A screwdriver with a 3.5 x 0.5 mm blade pushes this part down to open a live spring clamp, and must stay insulated from it. Measure from the top at rest, at the side toward the spring's loop. The upper shaft is 4.2 mm wide and 3.4 mm long, down to a step at 4.8 mm. A round wire entry, 5.5 mm across, opens into the shaft's far end from 3.1 mm on, and must stay free. A neck 3.0 mm wide and 1.8 mm long follows to 6.9 mm, where a wider chamber begins. The spring's tongue waits 10.7 mm down and must be pushed 3.2 mm further; it then lifts the part back with a few newtons. From 13.0 mm down the space is a copper opening 3.3 mm wide. The part goes in from above and mustn't come out again. It may be pushed with 60 N, and must be V-0 and usable at 105 °C. The yearly need is 2,000,000.

The head is 1.6 mm thick, so it meets the step after exactly 3.2 mm and the step takes a hard push instead of the spring. Its cross slot is 0.7 mm deep and blind, which keeps the blade off live metal. A hollow of 0.3 mm in its far side keeps the head out of the wire entry.

Below it a stem of 2.8 x 1.6 mm slides in the neck with 0.1 mm play each side. A 1.1 mm slot splits the stem into two prongs with 0.4 mm barbs. Each prong bends 0.3 mm to pass the neck, a strain of about 1.5 x 0.85 x 0.3/5.3² = 1.4%, which glass-filled PBT can take once. The barbs then catch under the neck at 6.9 mm.

The prongs taper to 2.7 mm across at the tip, which dips 0.9 mm into the copper opening at full stroke. Tip edges rounded by 0.3 mm slide on the tongue. The fork is open along the mould's pull, so only the cross slot needs a slide.

The part in build123d (millimetres):

```python
"""Button. The origin is on the head's top, at the edge toward the spring."""

from build123d import *

DECK = 38.7  # the face in which the buttons lie
FUNNEL_D = 5.5
BUTTON_L = 10.7
HEAD_L = 3.2
STEM_L = 1.6
BARB_Z = 31.8
RAMP_Z = 29.9
HOLLOW = 0.3
TIP_R = 0.3
HEAD_W = 4
HEAD_H = 1.6
STEM_W = 2.8
FORK_W = 1.1
BARB = 0.4


def outline(corners):
    """A face through corners (x, y) or (x, y, radius)."""
    with BuildSketch() as sketch:
        with BuildLine():
            FilletPolyline([c[:2] for c in corners], radius=[c[2] if len(c) > 2 else 0 for c in corners], close=True)
        make_face()
    return sketch.sketch


def button_recess():
    """A cross whose long slot takes a 3.5 x 0.5 blade."""
    with BuildPart() as recess:
        with Locations((1.5, 0, 0)):
            Box(0.7, HEAD_W, 0.7, align=(Align.CENTER, Align.CENTER, Align.MAX))
            Box(1.4, 0.9, 0.7, align=(Align.CENTER, Align.CENTER, Align.MAX))
    return recess.part


stem, barb, fork = STEM_W / 2, STEM_W / 2 + BARB, FORK_W / 2
with BuildPart() as button:
    with BuildSketch(Plane.YZ):  # two barbed prongs, which close as they pass the shaft's neck
        add(outline([(fork, -HEAD_H), (fork, RAMP_Z - DECK), (fork + 0.15, -BUTTON_L), (stem - 0.05, -BUTTON_L),
                     (barb, RAMP_Z - DECK), (barb, BARB_Z - DECK), (stem, BARB_Z - DECK), (stem, -HEAD_H)]))
        mirror(about=Plane.YZ)
    extrude(amount=STEM_L)
    with BuildSketch(Plane.XZ):
        add(outline([(0, 0), (0, -BUTTON_L, TIP_R), (STEM_L, -BUTTON_L, TIP_R), (STEM_L, 0)]))
    extrude(amount=barb, both=True, mode=Mode.INTERSECT)
    Box(HEAD_L, HEAD_W, HEAD_H, align=(Align.MIN, Align.CENTER, Align.MAX))
    with Locations((HEAD_L - HOLLOW + FUNNEL_D / 2, 0, 0)):  # the hollow toward the wire
        Cylinder(FUNNEL_D / 2, 3 * HEAD_H, mode=Mode.SUBTRACT)
    add(button_recess(), mode=Mode.SUBTRACT)

result = button.part
```
